The folding driver's platform of a floor scrubber needs a cover on its back, over cables and four ultrasonic sensors that look rearward when the platform is folded up. Measure from the pivot axis along the plate, and from the plate's back face. The plate is solid from 15 mm on but for small holes, the widest 24 mm across at 68 mm, 180 mm left of centre. Its side flanges stand 404 mm apart inside; a latch nut begins at 398 mm.

The sensors have 18 mm bodies, 15 mm deep. They sit 313 mm from the pivot in pairs, about 91 and 115 mm each side of centre, and face 7.5° outward. A cable bush for a 16 mm hole enters at the pivot end, 21 mm high and 20 mm left of centre. The cover is held from the plate's other side at 88 and 283 mm on the centre line, by screws into two posts, 20 mm thick and 42 mm long, that are glued under its ridge. Folded down, the plate's back is 148 mm above a wet floor, and 90 must stay free. 300 a year.

At 300 a year a shallow shell of this size suits vacuum forming: one cheap tool, then the holes drilled in a jig. ABS with a 3 mm wall takes knocks and water.

The roof gives the sensors their aim. A flat ridge 50 mm wide runs down the middle, and from it each half falls away at 7.5°, so the four 18 mm holes are simply drilled square to the surface. The flat ridge also gives the two holding points a level seat inside.

The ridge stands 45 mm above the plate, which leaves 103 mm to the floor. All walls lean inward, the ends by about 6° and the sides by 19°, so the shell comes off its tool. Outer edges are rounded to 5 mm. The rim is trimmed 0.4 mm short of the plate, so that the cover is held at its two points and does not rock on its edge. The cable hole lies level with the pivot axis, where a lead only twists.

One thing must change. The left rim, 174 to 177 mm from centre, runs across the plate's 24 mm hole, which reaches in to 180 - 12 = 168 mm. That leaves an opening up to 6 mm wide, through which water from the driver's shoes can drip into the cover. With a half width of 165 mm instead of 177 the rim clears the hole by 3 mm, and the outer sensors, which end at about 124 mm, still have room.

The model, in CadQuery:

```python
"""Platform cover. x runs along the plate, with the pivot axis at x = 127; z runs out of the plate's back face, which lies at z = 5; y runs to the left."""

import math
import cadquery as cq

SIDES = (-1, 1)  # right, left
UP = (0, 0, 1)
DOWN = (0, 0, -1)


def frame(at, z):
    """The plane whose origin is at and whose z axis points along z."""
    return cq.Plane(cq.Vector(*at), normal=cq.Vector(*z))


WALL = 3
PLATFORM_X = 880
PLATFORM_T = 5
PLATFORM_PIVOT = (906, 127)
PLATFORM_COVER = (146, 522, 177, 50)  # bottom, top, half width, height of its ridge
PLATFORM_LEAD = frame((PLATFORM_COVER[0] + (PLATFORM_PIVOT[0] - PLATFORM_X - PLATFORM_T) / 10, 20, PLATFORM_PIVOT[0] - PLATFORM_X), (-1, 0, 0.1))  # over the pivots' axis


def on_platform_cover(y):
    lean = math.degrees(math.atan(20 / 152))
    ridge_y = math.copysign(25, y)
    return cq.Plane(
        cq.Location((440, ridge_y, PLATFORM_COVER[3]))
        * cq.Location((0, 0, 0), (1, 0, 0), -math.copysign(lean, y))
        * cq.Location((0, y - ridge_y, 0))
    )


PLATFORM_SONARS = [on_platform_cover(s * y) for s in SIDES for y in (92, 116)]
SONAR_D = 18
BUSH_HOLE = 16


def faceted(facets, inset=0, r=0, reach=3000):
    """The body behind flat facets (a point and an outward direction each), set in by inset, its edges rounded to r."""
    body = cq.Workplane("XY").box(reach, reach, reach)
    for point, normal in facets:
        origin = cq.Vector(*point) - cq.Vector(*normal).normalized() * inset
        outside = cq.Workplane(frame(origin.toTuple(), normal)).rect(4 * reach, 4 * reach).extrude(2 * reach)
        body = body.cut(outside)
    if r:
        body = body.edges().fillet(r - inset)
    return body


def paired(point, normal):
    """A facet and its mirror image on the other side."""
    (x, y, z), (u, v, w) = point, normal
    return [((x, s * y, z), (u, s * v, w)) for s in SIDES]


def bore(plane, d, z0, z1):
    """A round bore from z0 to z1 of the plane."""
    return cq.Workplane(plane).workplane(offset=z0).circle(d / 2).extrude(z1 - z0)


def platform_cover_body(inset):
    x0, x1, half, ridge = PLATFORM_COVER
    return faceted([((0, 0, ridge), UP), *paired((0, 25, ridge), (0, 20, 152)), *paired((0, half, PLATFORM_T), (0, 1, 0.35)), ((x0, 0, PLATFORM_T), (-1, 0, 0.1)),
                    ((x1, 0, PLATFORM_T + 12), (0.6, 0, 1)), ((x1, 0, PLATFORM_T), (1, 0, 0.1)), ((0, 0, -20), DOWN)], inset, 5)


below = cq.Workplane("XY", origin=(0, 0, PLATFORM_T + 0.4)).rect(2000, 2000).extrude(-100)
result = platform_cover_body(0).cut(platform_cover_body(WALL)).cut(below)
for sonar in PLATFORM_SONARS:
    result = result.cut(bore(sonar, SONAR_D, -6, 2))
result = result.cut(bore(PLATFORM_LEAD, BUSH_HOLE, -6, 2))
```
